Wanted, 600 a year: a terminal for the two 1 AWG earth wires of a 600 A branch circuit, inside a steel busway plug in a room of up to 40 °C. It sits on the box's rear wall, 2 mm thick and free of paint at that place, which has two 6.6 mm holes 20 mm apart on a level line. The wires come up from the floor 173 mm below that line and turn to enter from the door's side, the fitter clamps each by itself with a key from below, and an earth fault must pass from wall to wires through a broad metal contact.

Two wires, each clamped by itself, and a good path into the wall are what matters. Aluminium 6101-T6 conducts well and is light, and tin keeps its contact faces sound against copper and steel. The shape is one constant section, so it is sawn off in 40 mm lengths, drilled and tapped.

The section is a step. Its upper part is a tang 7 mm thick and 24 high, with two 6.6 mm holes, so that bolts from outside take their nuts where a spanner reaches them from the door. Below it a block 30 mm deep and 32 high holds the wires. The back is flat over the full 56 mm height, so tang and block both touch the bare wall.

Each wire has a 14 mm bore, at 20 mm centres, with 6 mm of metal between them. An M12 set screw enters each from below, through 15 mm of thread.

The part in CadQuery (millimetres):

```python
"""Earth lug."""

import cadquery as cq

EARTH_TANG = 7
EARTH_BOLTS = [(-10, 0), (10, 0)]
EARTH_LUG = dict(section=[(0, 12), (-EARTH_TANG, 12), (-EARTH_TANG, -12), (-30, -12), (-30, -44), (0, -44)],
                 width=40, ways=(-10, 10), clamp=(-15, -22), bore=14, screw=12)  # two 1 AWG


def make_lug(section, width, ways, clamp, bore, screw):
    """Cables enter from the door's side, and set screws clamp them from below."""
    y, z = clamp
    body = cq.Workplane("YZ").polyline(section).close().extrude(width / 2, both=True)
    bores = (
        cq.Workplane("XZ")
        .pushPoints([(x, z) for x in ways])
        .circle(bore / 2)
        .extrude(width, both=True)
    )
    screws = (
        cq.Workplane("XY", origin=(0, 0, z))
        .pushPoints([(x, y) for x in ways])
        .circle(screw / 2)
        .extrude(-width)
    )
    return body.cut(bores).cut(screws)


bolts = cq.Workplane("XZ").pushPoints(EARTH_BOLTS).circle(6.6 / 2).extrude(EARTH_TANG, both=True)

result = make_lug(**EARTH_LUG).cut(bolts)
```
